A pump lever drives a straight-running rod, so its pivot must be free to move sideways. This link carries that pivot. Positions are from the lower pin's axis.

- Lower pin: 10.95 mm, fixed, through a 6.5 mm thick lug that reaches 8 mm away from the rod. Beside the lug, the pin is free to 6 mm from the lug's middle.
- Below the pin, the pump's head has a floor at 10 mm. Towards the rod, the space beside the lug ends 9 mm from the pin's axis on one side, and on the other in the round end of a 5 mm wide slot, 10.3 mm from it.
- Upper pin: 5.72 mm, hardened, 51 mm from the lower one, inside a lever with 11.5 mm between its walls. The lever's roof is 13.5 mm from this pin's axis, and the lever slopes down by up to 33° away from the rod.
- Motion: each stroke, the link leans up to 15.3° towards the rod and back.
- Rod: 12 mm, tapering to 8.5 mm over its last 8.5 mm, its axis 19 mm from the lower pin. At full lean, its end stands 39.5 mm above that pin.
- Compression: 4.35 kN from the rod plus 0.27 kN from the hand, 4.6 kN in all.
- 2,000 a year, for dusty outdoor work.

The link has to straddle a 6.5 mm lug below and fit a lever 11.5 mm wide inside above. A U of 2 mm S355, 7 mm inside and 11 mm outside, does both with 0.25 mm to spare on each side. It is laser cut and bent, and its back holds the two walls in line.

At full lean the rod comes close. I therefore waist the open edges to 5 mm from the line between the pins, which clears the rod by about half a millimetre. Edges at the upper eye's 7 mm would strike it.

The upper pin bears on two walls: 4600 N / (2 × 2 × 5.72 mm²) = 201 MPa. The link rocks on both pins under load at every stroke, so it is case-hardened against wear. Its 5.9 and 11.1 mm holes are reamed through both walls together, to keep the pins parallel.

The foot reaches 9.5 mm below the lower pin, 0.5 mm short of the floor.

CAD program (CadQuery, mm):

```python
"""Swing link. Along z from its lower pin, its back toward +y."""

import math

import cadquery as cq

PIVOT_D = 11
PIN_HOLE = 5.8
STRIP_T, STRIP_R = 2, 2  # the sheet's thickness and inner bend radius
LINK_L, LINK_W, LINK_BACK, LINK_WAIST, LINK_PLAY = 51, 11, 12.3, 5, 0.1
LINK_EYE, LINK_FOOT, LINK_TAIL = 7, 8.5, 9.5  # the upper eye's radius, the lower one's and its reach under the pin


def cross_hole(d, z):
    return cq.Workplane("YZ").center(0, z).circle(d / 2).extrude(LINK_W, both=True)


def channel(width, low, high, radius, bottom, length):
    """A strip bent to a U that is open at low."""
    base = cq.Workplane("XY", origin=(0, low, bottom))
    centered = (True, False, False)
    outer = base.box(width, high - low, length, centered=centered).edges("|Z and >Y").fillet(radius + STRIP_T)
    inner = base.box(width - 2 * STRIP_T, high - STRIP_T - low, length, centered=centered).edges("|Z and >Y").fillet(radius)
    return outer.cut(inner)


def link_side(back):
    """The link's side wall, along z from its lower pin and up to y = back; its waist clears the rod when the lever is raised."""
    low = LINK_FOOT - LINK_TAIL
    top = LINK_L + LINK_EYE
    # the waist's fillets: height of their centres from those of the eyes
    reach = 2 * LINK_WAIST
    foot_rise = math.sqrt((LINK_FOOT + LINK_WAIST) ** 2 - reach**2)
    eye_drop = math.sqrt((LINK_EYE + LINK_WAIST) ** 2 - reach**2)
    foot = LINK_FOOT / (LINK_FOOT + LINK_WAIST)
    eye = LINK_EYE / (LINK_EYE + LINK_WAIST)
    return (
        cq.Workplane("YZ")
        .moveTo(back, -LINK_TAIL)
        .lineTo(0, -LINK_TAIL)
        .tangentArcPoint((-reach * foot, low + foot_rise * foot), relative=False)
        .tangentArcPoint((-LINK_WAIST, low + foot_rise), relative=False)
        .lineTo(-LINK_WAIST, LINK_L - eye_drop)
        .tangentArcPoint((-reach * eye, LINK_L - eye_drop * eye), relative=False)
        .tangentArcPoint((0, top), relative=False)
        .lineTo(back, top)
        .close()
        .extrude(LINK_W, both=True)
    )


link = (
    channel(LINK_W, -LINK_TAIL, LINK_BACK, STRIP_R, -LINK_TAIL, LINK_TAIL + LINK_L + LINK_EYE)
    .intersect(link_side(LINK_BACK + STRIP_T))
    .cut(cross_hole(PIVOT_D + LINK_PLAY, 0))
    .cut(cross_hole(PIN_HOLE + LINK_PLAY, LINK_L))
)

result = link
```
